- An open container for game pieces, carried in rings of six on a walking robot and pulled out by players. 360 a year.
- At least 12 ml each, and as light as possible.
- Datum: the canister's own axis, at its floor. The ring's centre is 19.8 mm away.
- It slides lengthwise between two flat webs, whose faces are 8.94 mm from the axis and meet at 60° toward the ring's centre. Clips round its outer corners hold it; they are hollowed to a radius of 6.05 mm, about points 5.77 mm from the axis.
- The webs have ridges 3.6 mm wide, 2 mm high along the canister and 0.45 mm deep. One kind of holder has them 17 mm above the floor, the other kind at 53 mm. The same canister must fit both.
- Some canisters take a push-in lid, whose plug goes 4 mm deep and must click.

Two faces at 60° suggest a triangle, and rounded corners of 6 mm make it pleasant to hold and easy for the clips to grip. The flats lie 8.89 mm from the axis, so there is 0.05 mm to each web: it slides but does not rattle.

With 0.8 mm walls the inside measures 284 mm². At 55 mm long, less the floor, it holds 15 ml. It weighs only about 3 g in ABS, which matters when a robot carries eighteen.

Both inner flats are dented at 17 mm and at 53 mm, so either holder finds its catch. The wall follows each dent inward and keeps its thickness. The upper dents therefore make small bumps inside, 2 mm below the rim, and a lid can click over them.

It is printed upright on its floor, without support. The dents' sloping flanks print cleanly and let the ridges click both ways.

CAD program (OpenSCAD, mm):

```openscad
// Canister. Its two inner flats are dented: a holder clicks into the dents from outside, and a lid over them from inside.

$fn = 96;

SNUG = 0.1;  // across a joint that a catch holds, where it must not rattle
CATCH = 0.45;  // height of a ridge that clicks in
CATCH_RAMP = 0.7;  // and its flanks
LEAD = 0.4;  // lead-in and edge chamfer
SKIN_WALL = 0.8;
CAN_L = 55;
CAN_SIDE = 10;
CAN_CORNER = 6;
CAN_WALL = SKIN_WALL;
CAN_FLOOR = SKIN_WALL;
DENT = [4, 2.2];  // on a canister's two inner flats
DENT_Z = [17, 53];  // top, side

// A catch on z = 0, long in y; its sloping flanks let it click both ways.
module ridge(length, width) {
    w = width / 2;
    rotate([90, 0, 0])
        linear_extrude(height = length, center = true)
            polygon([
                [-w, -SNUG], [w, -SNUG], [w, 0],
                [w - CATCH_RAMP, CATCH], [CATCH_RAMP - w, CATCH], [-w, 0]
            ]);
}

// The rounded triangle of a canister; one corner points to -x, the ring's centre.
module can_hull() {
    r = CAN_SIDE / sqrt(3);
    hull()
        for (turn = [60, 180, 300])
            translate([r * cos(turn), r * sin(turn), 0])
                children();
}

// A place on a flat of a canister: z points into the canister, and x along it.
module on_flat(turn, z) {
    rotate([0, 0, turn])
        translate([CAN_SIDE / sqrt(12) + CAN_CORNER, 0, z])
            rotate([0, -90, 0])
                children();
}

module on_dents() {
    for (turn = [120, 240], z = DENT_Z)
        on_flat(turn, z)
            children();
}

length = DENT[0];
width = DENT[1];

difference() {
    union() {
        difference() {
            can_hull() {
                union() {
                    cylinder(h = LEAD, r1 = CAN_CORNER - LEAD, r2 = CAN_CORNER);
                    translate([0, 0, LEAD])
                        cylinder(h = CAN_L - LEAD, r = CAN_CORNER);
                }
            }
            translate([0, 0, CAN_FLOOR])
                can_hull()
                    cylinder(h = CAN_L, r = CAN_CORNER - CAN_WALL);
        }
        on_dents()
            translate([0, 0, CAN_WALL])
                ridge(length + 2 * CAN_WALL, width + LEAD);
    }
    on_dents()
        ridge(length, width);
}
```
